Four identical upright pins carry a 25 kg chamber door, two in each hinge. Each passes through a pair of steel ears and the link that turns between them.

Heights are from the hinge's middle. The ears reach from 30 to 42.5 mm above and below it and are bored 10 mm H7. The link's bushes, lined with PTFE and bronze, have a 10 mm bore and lie from 16 to 28 mm on both sides. The pin must not creep out upward or downward, and must come out for a change of bushes. Its ends are in plain view, where sleeves brush past.

The worst load comes when someone pushes the open door against its stop. 60 N at 550 mm, shared by two hinges and held 5.4 mm from the pin's axis, puts 3 kN across one pin, half on each bush. The door opens several times an hour, indoors, without oil. Yearly need: 240.

Bending sets the material. Each bush passes 1.5 kN to the pin 14 mm from the middle of the ear, so the moment is about 21 N m. On a 10 mm pin that is some 215 MPa. Plain 304 stainless yields near there; 17-4PH in the H1150 state has about three times as much. It is bought already aged, so nothing distorts after machining, and it needs no plating that would wear off in the dry bushes.

The pin is turned from bar, then its shank is ground to 9.96 mm for a running fit in the 10 mm bushes. The shank is 85 mm long, level with the ears' outer faces.

Both ends carry a 9 mm long M8 stub for a dome nut. The nuts are wider than the bores, so the pin can't move either way, and they cover the threads. A 2 mm relief behind each thread lets the nut run down to the shoulder. With both ends alike, the pin can't be fitted upside down.

The model, in build123d:

```python
"""Hinge pin."""

from build123d import *

HERE = Location()
HINGE_H = 85
PIN_D = 10
PIN_SHANK, PIN_THREAD, PIN_END, PIN_NECK_D, PIN_NECK_L = PIN_D - 0.04, 8, 9, 6.2, 2


def outline(points, plane=Plane.XY):
    """A closed sketch through corners (u, v) or (u, v, radius)."""
    with BuildSketch(plane) as sketch:
        Polygon(*[point[:2] for point in points], align=None)
        for u, v, radius in (point for point in points if len(point) == 3):
            fillet(sketch.vertices().sort_by_distance((u, v, 0))[0], radius)
    return sketch.sketch


def turned(points, place=HERE, mode=Mode.ADD):
    """A profile of (radius, z) revolved about the z of place."""
    revolve(place * outline(points, Plane.XZ), Axis.Z.located(place), mode=mode)


def threaded_end(long):
    """The profile of an M8 end with its relief, from the shoulder outward."""
    neck, thread = PIN_NECK_D / 2, PIN_THREAD / 2
    return [(neck, 0), (neck, PIN_NECK_L), (thread, PIN_NECK_L), (thread, long - 1), (thread - 1, long), (0, long)]


shank, shoulder = PIN_SHANK / 2, HINGE_H / 2
end = [(shank, -0.5), (shank - 0.3, 0), *threaded_end(PIN_END)]
with BuildPart() as pin:
    turned([(r, shoulder + z) for r, z in end] + [(r, -shoulder - z) for r, z in end[::-1]])

result = pin.part
```
